This is the first gear behind a small motor that runs at 12,000 rpm and stalls at 6.5 mN m. The motor's shaft is 1.5 mm across and stands 2.9 mm out of its face, through a plate 1.2 mm thick. It must turn a wheel of 21 teeth, module 0.3, 20° pressure angle and profile shift -0.2, at 4.71 mm centre distance, with a reduction of 2.1. That wheel is 1.5 mm wide and starts 1.4 mm from the motor's face; a second wheel crosses the space in front from 3.2 mm on. The gear is fitted from the shaft's free end and must not slip. It runs in grease, and 20,000 are needed a year.

A reduction of 2.1 from 21 teeth means 10 teeth. So few would be undercut at 20°, and the centre distance leaves room for a cure: 4.71 / 0.3 = 15.7 = 15.5 - 0.2 + 0.4. The +0.4 shift nearly removes the undercut. It also leaves 0.5 mm of metal between tooth root and bore.

The blank is turned from C360 brass, its bore is drilled and reamed to size, and the teeth are hobbed. The bore is 1.48 mm for a press fit on the 1.5 mm shaft, with a 0.15 mm chamfer on the side that meets the shaft first.

At 1.6 mm wide, flush with the shaft's end, it spans 1.3 to 2.9 mm from the motor. That covers the whole wheel, clears the plate by 0.1 mm and stays 0.3 mm short of the second wheel.

The part in FreeCAD (millimetres):

```python
"""Motor pinion. z = 0 is the end flush with the shaft's free end, 2.9 from the motor's face; z runs toward the motor."""

from math import acos, cos, pi, radians, sin, tan
import FreeCAD as App
import Part
from FreeCAD import Vector

MODULE, PRESSURE_ANGLE, BACKLASH = 0.3, 20, 0.025
PINION_SHIFT = 0.4
TIP_CUT = 0.1  # of a module, off the pinions' tips, to leave them a land
MOTOR_TEETH = 10
GEAR_LEAD = 0.15
MOTOR_PINION_BORE, MOTOR_PINION_W = 1.48, 1.6


def tip_d(teeth, shift):
    return MODULE * (teeth + 2 + 2 * (shift - TIP_CUT if shift > 0 else shift))


def gear_outline(teeth, shift):
    """An involute spur gear with a tooth on +X."""
    pitch, alpha = MODULE * teeth / 2, radians(PRESSURE_ANGLE)
    base, tip, root = pitch * cos(alpha), tip_d(teeth, shift) / 2, pitch - MODULE * (1.25 - shift)
    start = max(base, root + 0.02)

    def involute(angle):
        return tan(angle) - angle

    def flank(r):
        thickness = MODULE * (pi / 2 + 2 * shift * tan(alpha)) - BACKLASH
        return thickness / (2 * pitch) + involute(alpha) - involute(acos(min(base / r, 1)))

    def at(r, angle):
        return Vector(r * cos(angle), r * sin(angle), 0)

    step, radii = 2 * pi / teeth, (start, (start + tip) / 2, tip)
    edges = []
    for k in range(teeth):
        a = k * step
        low = [at(r, a - flank(r)) for r in radii]
        high = [at(r, a + flank(r)) for r in reversed(radii)]
        edges += [
            Part.LineSegment(at(root, a - flank(start)), low[0]).toShape(),
            Part.Arc(*low).toShape(),
            Part.Arc(low[-1], at(tip, a), high[0]).toShape(),
            Part.Arc(*high).toShape(),
            Part.LineSegment(high[-1], at(root, a + flank(start))).toShape(),
            Part.Arc(at(root, a + flank(start)), at(root, a + step / 2), at(root, a + step - flank(start))).toShape(),
        ]
    return Part.Face(Part.Wire(edges))


teeth = MOTOR_TEETH
shift = PINION_SHIFT
width = MOTOR_PINION_W
bore = MOTOR_PINION_BORE

gear = gear_outline(teeth, shift).extrude(Vector(0, 0, width))
gear = gear.cut(Part.makeCylinder(bore / 2, width + 2, Vector(0, 0, -1)))
gear = gear.cut(Part.makeCone(bore / 2, bore / 2 + GEAR_LEAD, GEAR_LEAD, Vector(0, 0, width - GEAR_LEAD)))

result = gear
Part.show(result)
```
